To uncouple a worm gear from a hand crank, this sleeve slides 8 mm along the worm's 8 mm shaft while it turns with it. Distances run from the face of the fixed clutch half: that half is 24 mm across and has two opposite dogs, 84° wide and 5 mm high, outside a 10 mm circle; the worm's shaft starts at 0.5 mm, with a flat 3 mm from its axis. A 4 mm thick fork with a 16.6 mm opening sits at 10.6 mm when engaged, and a rib at 26 mm limits the disengaged sleeve. The torque is 0.1 N m, and the yearly need is 20.

It has to slide freely, carry torque and follow a fork. I print it solid in PETG, dogs up; the fork's groove needs support.

The D-bore is 8.3 mm, 0.3 mm over the shaft, so the sleeve moves by hand without a machined fit. It is 11.7 mm long, and the flat drives it over that length at about 4 MPa.

Two 84° dogs, 5 mm high, enter the 96° gaps of the fixed half. They stop 0.3 mm short of its face and overlap its dogs by 4.7 mm. After the 8 mm shift they stand 3.3 mm clear.

The groove is 4.6 mm wide, which gives the fork 0.3 mm on each side, and 16 mm across at its root. Nearly 4 mm of wall remains round the bore.

The far end lies at 17 mm, or 25 mm when shifted, 1 mm from the rib.

CAD program (build123d, mm):

```python
"""Clutch sleeve. z = 0 is the hub's face when the clutch is in."""

from math import cos, radians, sin
from build123d import *

PRINT_PLAY = 0.3
LEAD_IN = 0.5
SHAFT_D = 8
FLAT_R = 3
CLUTCH_D = 24
DOG = 5
DOG_ANGLE = 84
SLEEVE_GROOVE_D = 16
SLEEVE_GROOVE = 4.6
SLEEVE_LENGTH = 17
FORK_AT = 10.6
ON_BASE = (Align.CENTER, Align.CENTER, Align.MIN)
CUT = Mode.SUBTRACT


def polar(radius, angle):
    return radius * cos(radians(angle)), radius * sin(radians(angle))


def d_bore(play):
    """The section of an 8 mm shaft with its flat toward +x, grown by play."""
    with BuildSketch(mode=Mode.PRIVATE) as sketch:
        Circle((SHAFT_D + play) / 2)
        with Locations((FLAT_R + play / 2, 0)):
            Rectangle(SHAFT_D, SHAFT_D, align=(Align.MIN, Align.CENTER), mode=CUT)
    return sketch.sketch


def lead_in(diameter):
    """The chamfer at the mouth of a bore that runs along +z."""
    return Solid.make_cone(diameter / 2 + LEAD_IN, diameter / 2 - LEAD_IN, 2 * LEAD_IN)


def dogs(start):
    """Two dogs, each DOG_ANGLE wide."""
    with BuildSketch(mode=Mode.PRIVATE) as sketch:
        for a in (start, start + 180):
            Polygon((0, 0), polar(CLUTCH_D, a), polar(CLUTCH_D, a + DOG_ANGLE), align=None)
        Circle(CLUTCH_D / 2, mode=Mode.INTERSECT)
        Circle(SHAFT_D / 2 + 1, mode=CUT)
    return sketch.sketch


face, groove = DOG + PRINT_PLAY, FORK_AT - SLEEVE_GROOVE / 2
with BuildPart() as sleeve:
    with Locations((0, 0, face)):
        Cylinder(CLUTCH_D / 2, SLEEVE_LENGTH - face, align=ON_BASE)
    with BuildSketch(Plane.XY.offset(groove)):
        Circle(CLUTCH_D / 2)
        Circle(SLEEVE_GROOVE_D / 2, mode=CUT)
    extrude(amount=SLEEVE_GROOVE, mode=CUT)
    with BuildSketch(Plane.XY.offset(face)):
        add(d_bore(PRINT_PLAY))
    extrude(amount=SLEEVE_LENGTH, mode=CUT)
    add(Pos(0, 0, face) * lead_in(SHAFT_D + PRINT_PLAY), mode=CUT)
    with BuildSketch(Plane.XY.offset(face)):
        add(dogs(90))
    extrude(amount=-DOG)

result = sleeve.part
```
